- While a robot works on an open microplate, its lid is parked on this part.
- Lid footprint: 127.76 x 85.48 mm, lengthwise in x.
- Datum: centre of the part on the deck. The deck has M4 threads at x ±64, y 0.
- The lid's underside lies 38 mm above the deck.
- Fingers 62 mm wide hold the lid by its short ends and open outward by 8.5 mm.
- Neighbouring holders begin at y -49 and y +49. Another block begins at x 74, behind y 34.
- Load: the gripper may press with 5 N. The lid may arrive up to 1 mm off.
- Ethanol is used for cleaning.
- 100 a year.

A lid is shallow, so the guides can be low, but they must not stand where the fingers open. I leave four corners, 8 mm high, round a seat at 38 mm.

The part is milled from 6061, tumbled and anodised. It is 145 x 94 mm, which keeps at least 1.5 mm from each neighbour. The pocket of 129 x 86.6 mm gives the lid about 0.6 mm a side, and a 1.5 mm chamfer leads it in from 1 mm off. The gaps between the corners are 66 mm at the ends, 2 mm a side more than the fingers need, and 100 mm along the sides.

Most of the block would be dead weight, so I hollow it from below by 114 x 86 mm and leave a 4 mm floor. The two ends stay solid, 15.5 mm thick, because the screws pass through them. Counterbores take the heads well below the seat, where the lid can't touch them.

The model, in FreeCAD:

```python
"""Lid rest."""

import FreeCAD as App
import Part
from FreeCAD import Vector

UP, DOWN = Vector(0, 0, 1), Vector(0, 0, -1)
CLEARANCE = {2: 2.4, 2.5: 2.9, 3: 3.4, 4: 4.5, 5: 5.5, 6: 6.6, 8: 9, 10: 11}
COUNTERBORE = {2: 4.4, 2.5: 5.2, 3: 6.5, 4: 8.1, 5: 9.5, 6: 11}
POCKET_RADIUS = 1.6  # takes the ANSI/SLAS 1 footprint, whose corners may be R1.6


def span(middle, size):
    return middle - size / 2, middle + size / 2


SKIN = 1.5
SEAT = 34
NEST = (145, 94)
NEST_LEAD_IN = 1.5
LID_REST = (145, 94, 46)
LID_SEAT = 38
LID_POCKET = (129, 86.6)
STACK_GAP = 33
SCREW_M = 4
SCREW_GRIP = SEAT - 4.5 + SKIN
LID_REST_SCREWS = [Vector(x, 0, SEAT - 4.5) for x in (-64, 64)]


def block(xs, ys, zs):
    """A box between the given limits."""
    return Part.makeBox(xs[1] - xs[0], ys[1] - ys[0], zs[1] - zs[0], Vector(xs[0], ys[0], zs[0]))


def window(xs, ys, zs, radius):
    """A box between the given limits, with rounded upright edges."""
    box = block(xs, ys, zs)
    upright = [e for e in box.Edges if e.BoundBox.XLength < 0.001 and e.BoundBox.YLength < 0.001]
    return box.makeFillet(radius, upright)


def passage(shape, m, grip, at, sink):
    """Clearance holes for a set of screws, counterbored by sink."""
    for p in at:
        shape = shape.cut(Part.makeCylinder(CLEARANCE[m] / 2, grip, p, DOWN))
        shape = shape.cut(Part.makeCylinder(COUNTERBORE[m] / 2, sink, p, UP))
    return shape


def corner_lugs(shape, pocket, seat_height, top):
    """Leaves four corners with lead-ins standing round a seat."""
    shape = shape.cut(window(span(0, pocket[0]), span(0, pocket[1]), (seat_height, top), POCKET_RADIUS))
    rim = [
        e for e in shape.Edges
        if all(abs(v.Z - top) < 0.001 for v in e.Vertexes)
        and abs(e.CenterOfMass.x) < pocket[0] / 2 + 0.001
        and abs(e.CenterOfMass.y) < pocket[1] / 2 + 0.001
    ]
    shape = shape.makeChamfer(NEST_LEAD_IN, rim)
    shape = shape.cut(block(span(0, 100), span(0, NEST[1]), (seat_height, top)))
    return shape.cut(block(span(0, NEST[0]), span(0, 2 * STACK_GAP), (seat_height, top)))  # the fingers pass


rest = window(span(0, LID_REST[0]), span(0, LID_REST[1]), (0, LID_REST[2]), 4)
rest = corner_lugs(rest, LID_POCKET, LID_SEAT, LID_REST[2])
rest = rest.cut(window(span(0, 114), span(0, LID_REST[1] - 8), (0, LID_SEAT - 4), 9))
rest = passage(rest, SCREW_M, SCREW_GRIP, LID_REST_SCREWS, 10)

result = rest.removeSplitter()
Part.show(result)
```
